A grab's jaw turns in bosses that stand out from the frame's side plates. Jaw forces try to tip each boss, and this part braces it.

Datum: the boss's axis, and the outer face of the side plate.

- Boss: 80 mm across, standing out 49.5 mm from the plate. Its end face is machined after welding and carries a bush flange, so it must stay free.
- Side plate: 12 mm thick. A window in it begins 177 mm from the boss's axis, toward the frame's centre.
- Load: up to 140 kN on the boss, directed away from the frame's centre and acting 10 mm outside the plate's face. It reverses in part as the jaw opens.
- A jaw plate swings past 55 mm from the side plate's face.
- Mud and rain; 300 a year.

The load acts 16 mm outside the middle of the side plate, so it tips the boss with 140 x 0.016 = 2.2 kN m. A rib in the plane of the force, on the side toward the frame's centre, takes that as a pull along its sloping edge.

It is a triangle of 15 mm S355, plasma cut and welded to boss and plate. It rises 47.5 mm along the boss, which is nearly all of it, and stops 2 mm short so that the end face can be machined. The jaw plate passes 7.5 mm clear.

Along the side plate it runs 90 mm. Its toe is then 130 mm from the boss's axis, and 47 mm of whole plate remains before the window, so the seam doesn't end at a cut edge. Both points of the triangle are blunted to 4 mm, because a sharp corner would melt away under the torch.

The model, in CadQuery:

```python
"""Wide gusset. x runs from the boss's flank toward the frame's centre, y out from the side plate's face; the boss's axis lies at x = -40."""

import cadquery as cq

WIDTH = 476
PIVOT_X = 315
FLOAT = 0.5                             # end float at each thrust washer and shim
LEVER_GAP = 2.5
WEB_T = 15
FRAME_Y = 150                           # outer face of the side plates
FRAME_BOSS_D = 80
GUSSET_X, GUSSET_LAND = 185, 4
TINE_T = 15
KEEPER_T = 18
WIDE_Y = WIDTH / 2 - KEEPER_T - TINE_T  # inner face of the outer tines
LEVER_T = 15
LEVER_Y = 107.5
MAIN_BUSH = (23, 76, 3)
WASHER_T = 2
LEVER_OUT = LEVER_Y + LEVER_T / 2
BOSS_IN = LEVER_OUT + LEVER_GAP + MAIN_BUSH[2]
LONG_BOSS_L = WIDE_Y - WASHER_T - FLOAT - MAIN_BUSH[2] - BOSS_IN

boss_length = LONG_BOSS_L

reach, high = PIVOT_X - FRAME_BOSS_D / 2 - GUSSET_X, BOSS_IN + boss_length - FRAME_Y - 2

result = (
    cq.Workplane("XY")
    .polyline([(0, 0), (reach, 0), (reach, GUSSET_LAND), (GUSSET_LAND, high), (0, high)])
    .close()
    .extrude(WEB_T / 2, both=True)
)
```
